Part wanted: the keys of an operator panel, 28 of them, between a circuit board and the panel's steel front. Datum: the board's face at its middle; x right, y up.

- Contact pads on the board lie in columns at x 67.5, 82.5, 97.5, 112.5, 137, 152 and 167, and in rows at y -23.5, -12.5, -1.5 and 9.5. A key closes its pad when pressed and opens it when released.
- The steel front's inner side is 6.5 mm above the board. The outer side of the overlay on it is 9.5 mm above the board.
- Front and overlay leave an opening of 11.8 x 7.8 mm over each pad.
- Spacers of 4.2 mm diameter stand at x 50 and 183, y ±29. Screws in them draw the board toward the front.
- A pressed key must not sink below the overlay.
- Finger operation, indoors at 0 to 40 °C.
- 200 a year.

Twenty-eight separate keys would need as many springs and guides. One silicone mat does it all, pressed in a two-part tool that parts at the mat's underside.

Each key stands on a thin web that slopes at 45°. The web is 0.8 mm measured level, or 0.8 x cos 45° = 0.57 mm through, so it buckles under a finger and pushes the key back. Inside, a 5 mm plunger faced with carbon ink ends 1 mm above the board and bridges the pad. Keys stand 1.5 mm proud of the overlay, so 0.5 mm remains when one is pressed.

A press displaces about 75 of the 175 mm³ of air in a key's chamber. Without a way out, this air makes the key stiff, and once some has crept out under the mat, suction can hold the key down on its pad. So the underside has a groove 2 mm wide and 0.3 mm deep along each row, from chamber to chamber and out under the rim at both ends.

The webs are 9.7 mm high at their feet. With rows 11 mm apart, 1.3 mm of flat mat is left between them.

A rim about 2 mm wide reaches up to the steel front. It traps the 1.2 mm mat against the board, so that nothing is glued. Mat and rim are 6.7 mm high before they are fitted, in a gap of 6.5 mm. At 6.5 mm they only touch, and a mat moulded 0.1 mm low lies loose; with 0.2 mm of squeeze such a mat is still held. The board may bow by up to 0.2 mm between its screws, which still leaves a pressed key 0.3 mm proud. Keys and rim have 1° of draft. The keys taper from 11.3 x 7.3 mm to 11 x 7 mm and clear their openings by about 0.3 mm.

The part in CadQuery (millimetres):

```python
"""Keypad. A mat on the panel board; its rim reaches up to the panel's steel front. Each key stands on a web at 45 degrees, over a plunger faced with carbon ink."""

import cadquery as cq


def grid(xs, ys):
    return [(x, y) for x in xs for y in ys]


def row(count, pitch, middle=0):
    return [middle + (k - (count - 1) / 2) * pitch for k in range(count)]


SHEET = 1.5
OVERLAY_T = 1
TAPE_T = 0.5
KEY_W, KEY_H, KEY_PROUD = 11, 7, 1.5
KEYS = grid(row(4, 15, 90) + row(3, 15, 152), row(4, 11, -7))
KEY_MAT, KEY_WEB, KEY_RISE, KEY_STROKE, KEY_PILL, KEY_DRAFT = 1.2, 0.8, 1.2, 1, 5, 1
KEY_MARGINS, KEY_RIM = (11, 9), 2
RIM_SQUEEZE = 0.2  # the rim is drawn at its free height; the steel front squeezes it by this
VENT_W, VENT_DEEP = 2, 0.3  # grooves in the underside, which let the keys breathe
PANEL_DEEP = 8
MIDDLE = [(0, 0)]


def rounded(width, height, radius, at=MIDDLE):
    return cq.Sketch().push(at).rect(width, height).reset().vertices().fillet(radius)


def key_field(margins):
    return [(first - margin, last + margin) for first, last, margin in zip(KEYS[0], KEYS[-1], margins)]


def key_prism(z, grow, rise, taper):
    outline = rounded(w + 2 * grow, h + 2 * grow, 1.65 + grow, KEYS)
    return cq.Workplane("XY", origin=(0, 0, z)).placeSketch(outline).extrude(rise, taper=taper)


xs, ys = key_field(KEY_MARGINS)
foot, top, w, h = KEY_MAT + KEY_RISE, PANEL_DEEP + TAPE_T + OVERLAY_T + KEY_PROUD, KEY_W + 0.3, KEY_H + 0.3
length, width = xs[1] - xs[0], ys[1] - ys[0]
x_mid, y_mid = sum(xs) / 2, sum(ys) / 2
rim_top = PANEL_DEEP - SHEET + RIM_SQUEEZE
wall = rim_top - KEY_MAT

base = cq.Workplane("XY", origin=(x_mid, y_mid, 0)).placeSketch(rounded(length, width, 3)).extrude(KEY_MAT)
rim = (
    cq.Workplane("XY", origin=(x_mid, y_mid, KEY_MAT))
    .placeSketch(rounded(length, width, 3))
    .extrude(wall, taper=KEY_DRAFT)
)
pocket = (
    cq.Workplane(cq.Plane((x_mid, y_mid, rim_top), (1, 0, 0), (0, 0, -1)))
    .placeSketch(rounded(length - 2 * KEY_RIM, width - 2 * KEY_RIM, 1))
    .extrude(wall, taper=KEY_DRAFT)
)
pills = (
    cq.Workplane("XY", origin=(0, 0, KEY_STROKE))
    .pushPoints(KEYS)
    .circle(KEY_PILL / 2)
    .extrude(foot - KEY_STROKE)
)
vents = (
    cq.Workplane("XY")
    .pushPoints(grid([x_mid], sorted({y for _, y in KEYS})))
    .rect(length + 2, VENT_W)
    .extrude(VENT_DEEP)
)

mat = (
    base.union(rim)
    .cut(pocket)
    .union(key_prism(KEY_MAT, KEY_RISE, KEY_RISE, 45))
    .union(key_prism(foot, 0, top - foot, KEY_DRAFT))
    .cut(key_prism(0, KEY_RISE - KEY_WEB, KEY_MAT, 0))
    .cut(key_prism(KEY_MAT, KEY_RISE - KEY_WEB, KEY_RISE, 45))
    .union(pills)
    .cut(vents)
)

result = mat
```
